Switches and charging parts at the rear of a mobile robot must stay on the chassis when the rear cover comes off. Design the panel that holds them, 200 a year.

Datum: centreline, floor, and y rearward from the robot's middle. Two frames offer flat ears at y = 312 with M4 nuts at x = ±160, z = 125 and 275. After welding, their spacing can be off by up to 1.5 mm a side. The base's top is at z = 105. The cover's inside is at y = 330.5; it has an opening 248 mm wide up to z = 325, and two M4 screws at x = ±134, z = 129 that need threads. The cover comes off rearward, and what it carries inside must pass the panel: lights from x = ±128 outward and z = 305 up, and an emergency stop on each flank that reaches in to x = ±160 at z = 222 to 242.

A battery 140 mm wide and 135 tall slides out over the base. Its door, 184 mm wide and up to z = 252, takes four M4 screws at x = ±83, z = 125 and 225.

To be fitted: a charging block 108 x 44 mm, centred at z = 289, with a contact field of 76 x 24 mm and M4 screws at ±48, ±13; a recessed main switch in a cup of 62 mm bore and 66 mm outside; a 22 mm charging socket; and a 22 mm key switch with an anti-turn lug.

The panel has to bridge from ears at y = 312 to the cover at 330.5, so I fold it as a hat from 2 mm S235, laser-cut. Its face lies against the cover's inside, and two walls lead forward to four feet on the ears. The feet have slots with 1.5 mm of play each way, which take up the frames' spacing.

The lower opening is 146 mm wide. A folded lip, 20 mm deep, spans it at z = 242, 2 mm above the battery, and stiffens the edge that the cut-out weakens.

Above z = 298, the face laps the cover's opening by 2.5 mm at the sides and top, which leaves 1.5 mm to the lights. The emergency stops pass between the upper and lower feet. The charging block sits in the middle behind a window of 84 x 34 mm. The main switch's 62 mm hole is at x = 90, z = 289, which leaves 3 mm between cup and block. Socket and key switch have 22.3 mm holes at x = ±108, z = 200, beside the door; the key switch's hole has a notch for its lug.

Door and cover screws get pressed-in nuts in 5.4 mm holes.

The model, in build123d:

```python
"""Rear panel. Carries every switch, socket and contact of the rear, so that no power lead hangs on the cover. The battery slides in under its lip.
Its four feet lie flat on the frames' ears, and their slots take up the frames' spacing."""

import math
from build123d import *

half_l = 332
skin = 1.5
plate = 3
deck_z = 340
deck_t = 5
top_z = deck_z - deck_t
base_z = 102
base_top = base_z + plate
inner_l = half_l - skin
sides = (1, -1)
clear = {3: 3.4, 4: 4.5, 5: 5.5, 6: 6.6}
clinch_hole = {3: 4.2, 4: 5.4, 5: 6.4, 6: 8.7}
low_screw_z = 129
panel_hole = 22.3
key_notch = (3.2, 12.95)  # IEC 60947-5-1: keeps a turned knob's body from turning
cup_d = 62
rear_t, rear_half, rear_top, rear_lap, rear_wall_x, rear_lip = 2, 124, 325, 2.5, 148, 20
notch_screws = [(s * 134, low_screw_z) for s in sides]
door_top = 252
door_screws = [(s * 83, z) for s in sides for z in (125, 225)]
charge_z = 289
charge_screws = [(s * 48, e * 13) for s in sides for e in sides]
switch_x, switch_z, socket_x, socket_z = 90, 289, 108, 200
tail_y, tail_z, ear_x, ear_h, ear_zs, ear_float = 312, 298, 172, 26, (125, 275), 1.5
tail_screws = [(s * 160, z) for s in sides for z in ear_zs]
battery = (140, 235, 135)
battery_top = base_top + battery[2]
guide_x = battery[0] / 2 + 1
UP = (0, 0, 1)


def rounded(corners, radii, shift=0):
    """Lines and arcs through the corners, each inner one with its radius, moved to the left by shift."""
    points = [Vector(*c) for c in corners]
    ways = [(b - a).normalized() for a, b in zip(points, points[1:])]
    left = [Vector(-w.Y, w.X) for w in ways]
    edges, here = [], points[0] + left[0] * shift
    for k, radius in enumerate(radii):
        u, v = ways[k], ways[k + 1]
        turn = math.atan2(u.cross(v).Z, u.dot(v))
        corner = points[k + 1] + (left[k] + left[k + 1]) * (shift / (1 + u.dot(v)))
        reach = (radius - math.copysign(1, turn) * shift) * math.tan(abs(turn) / 2) if radius else 0
        edges.append(Edge.make_line(here, corner - u * reach))
        here = corner + v * reach
        if reach:
            edges.append(Edge.make_tangent_arc(corner - u * reach, u, here))
    return edges + [Edge.make_line(here, points[-1] + left[-1] * shift)]


def between(one, other):
    """The face between two paths that run side by side."""
    return Face(Wire([*one, Edge.make_line(one[-1] @ 1, other[-1] @ 1), *other, Edge.make_line(other[0] @ 0, one[0] @ 0)]))


def folded(corners, thickness, inside=None):
    """The section of a bent sheet that lies left of the path through the corners. Its bends have one thickness inside unless told."""
    turns = [(b[0] - a[0]) * (c[1] - b[1]) - (b[1] - a[1]) * (c[0] - b[0]) for a, b, c in zip(corners, corners[1:], corners[2:])]
    radii = [(inside or thickness) + thickness * (turn > 0) for turn in turns]
    return between(rounded(corners, radii), rounded(corners, radii, thickness))


def holes(spots, d):
    """Circles to be cut from the sketch or the piece in hand."""
    with BuildSketch() as circles:
        with Locations(*spots):
            Circle(d / 2)
    return circles.sketch


def pierce(plane, *sketches, deep=500, both=True):
    """Cuts sketches through the piece in hand, square to a plane."""
    for sketch in sketches:
        extrude(plane * sketch, amount=deep, dir=plane.z_dir, both=both, mode=Mode.SUBTRACT)


def window(centre, w, h, r=0):
    with BuildSketch() as opening:
        with Locations(centre):
            RectangleRounded(w, h, r) if r else Rectangle(w, h)
    return opening.sketch


def span(u0, u1, v0, v1, r=0):
    return window(((u0 + u1) / 2, (v0 + v1) / 2), abs(u1 - u0), abs(v1 - v0), r)


def moved(spots, dx=0, dy=0):
    return [(x + dx, y + dy) for x, y in spots]


lip_z, opening = battery_top + 2, guide_x + rear_t
half = [(ear_x, tail_y + rear_t), (rear_wall_x, tail_y + rear_t), (rear_wall_x, inner_l)]
cuts = [0, *(z + e * ear_h / 2 for z in ear_zs for e in (-1, 1)), top_z]
with BuildPart() as wall:
    with BuildSketch(Plane.XY.offset(base_top)):
        add(folded(half + [(-x, y) for x, y in half[::-1]], rear_t))
    extrude(amount=tail_z - base_top, dir=UP)
    pierce(Plane.YZ, *(span(0, tail_y + 3 * rear_t, low, high) for low, high in zip(cuts[::2], cuts[1::2])))
    with BuildSketch(Plane.XZ.offset(-inner_l)):
        add(span(-rear_half - rear_lap, rear_half + rear_lap, socket_z, rear_top + rear_lap, 4))
    extrude(amount=rear_t)
    pierce(Plane.XZ, span(-opening, opening, 0, lip_z + 3 * rear_t))
    with BuildSketch(Plane.YZ):
        add(folded([(inner_l - rear_lip, lip_z), (inner_l, lip_z), (inner_l, door_top)], rear_t))
    extrude(amount=guide_x, both=True)
    pierce(Plane.XZ, holes([(switch_x, switch_z)], cup_d), holes([(s * socket_x, socket_z) for s in sides], panel_hole), window((0, charge_z), 84, 34, 5),
           holes(moved(charge_screws, 0, charge_z), clear[4]), holes(door_screws + notch_screws, clinch_hole[4]),
           span(socket_x - key_notch[1], socket_x, socket_z - key_notch[0] / 2, socket_z + key_notch[0] / 2))
    with BuildSketch(Plane.XZ):
        with Locations(*tail_screws):
            SlotCenterToCenter(2 * ear_float, clear[4])
    extrude(amount=-half_l, mode=Mode.SUBTRACT)

result = wall.part
```
